We need a cage for the thrust row of a small bearing: 62 steel balls, 2 mm in diameter, evenly spaced on a 56 mm circle. Cage and balls must form one set that a fitter can lift and lay in place.

Use the plane through the ball centres as datum. The two race faces stand 0.7 mm to either side of it. Both grooves need their shoulders, so nothing may cut into those faces. The housing bore outside is 60 mm.

Inside, another cage's end ring, 51.2 mm across, reaches through the plane. That cage's bars end 1.2 mm in front of it, where they are 53.2 mm across.

The balls centre the cage and carry it round at about half of shaft speed, so about 1,500 rpm at most, in oil at up to 100 °C. They must turn freely. Plan for 10,000 cages a year.

Only 1.4 mm separates the race faces, so the cage is a flat ring stamped from 0.76 mm DC01 strip. Sixty-two pockets in one ring suit a die at this volume.

The ring runs from 51.8 to 57.2 mm, which clears the end ring inside it by 0.3 mm a side. Pockets of 2.06 mm leave 0.03 mm round each ball and teeth 0.78 mm wide between them. The rim cuts each pocket open, but its mouth is only 1.7 mm wide, so a ball cannot leave outward.

Once the balls are in, ring punches stake both faces. They press dents 0.12 mm deep and raise a bead 0.14 mm high round each pocket. The bead's opening is 1.8 mm, less than the ball, so the set holds together; the ball keeps about 0.08 mm of play each way and turns freely. Over the beads the cage is 1.04 mm thick, which leaves 0.18 mm to each race face.

CAD program (build123d, mm):

```python
"""Ball cage."""

from build123d import *

BALL_D = 2
BALLS = 62
BALL_CIRCLE = 56
BALL_CAGE_D, BALL_CAGE_T, POCKET_D = 57.2, 0.76, 2.06
BALL_CAGE_BORE = 51.8
STAKE_D, STAKE_DEPTH, BEAD_BORE, BEAD_W, BEAD_H = 2.8, 0.12, 1.8, 0.12, 0.14


def row(circle, count):
    """Places of one row of rolling elements, each with its X axis outward."""
    return PolarLocations(circle / 2, count, 180 / count)


def ball_cage_blank():
    """A flat ring whose rim cuts the pockets open, by less than a ball's width."""
    with BuildPart() as blank:
        Cylinder(BALL_CAGE_D / 2, BALL_CAGE_T)
        Hole(BALL_CAGE_BORE / 2)
        with row(BALL_CIRCLE, BALLS):
            Hole(POCKET_D / 2)
    return blank.part


def pocket_rims(*section):
    """A (diameter, height above the face) section turned round each ball pocket, on both faces."""
    outline = Polygon(*[(d / 2, BALL_CAGE_T / 2 + z) for d, z in section], align=None)
    rim = revolve(Plane.XZ * outline, Axis.Z)
    return [place * Rot(X=flip) * rim for place in row(BALL_CIRCLE, BALLS) for flip in (0, 180)]


# Only its teeth stand between the balls, so that both grooves keep their shoulders
# Ring punches stake both faces and raise a bead over each ball, which stays free to turn
foot = POCKET_D + 2 * BEAD_W
dents = pocket_rims((foot, 0), ((foot + STAKE_D) / 2, -STAKE_DEPTH), (STAKE_D, 0))
beads = pocket_rims((POCKET_D, 0), (foot, 0), (BEAD_BORE + 2 * BEAD_W, BEAD_H), (BEAD_BORE, BEAD_H))
with BuildPart() as cage:
    add(ball_cage_blank())
    add(beads)
    add(dents, mode=Mode.SUBTRACT)
    Cylinder(BALL_CAGE_D / 2, BALL_D, mode=Mode.INTERSECT)

result = cage.part
```
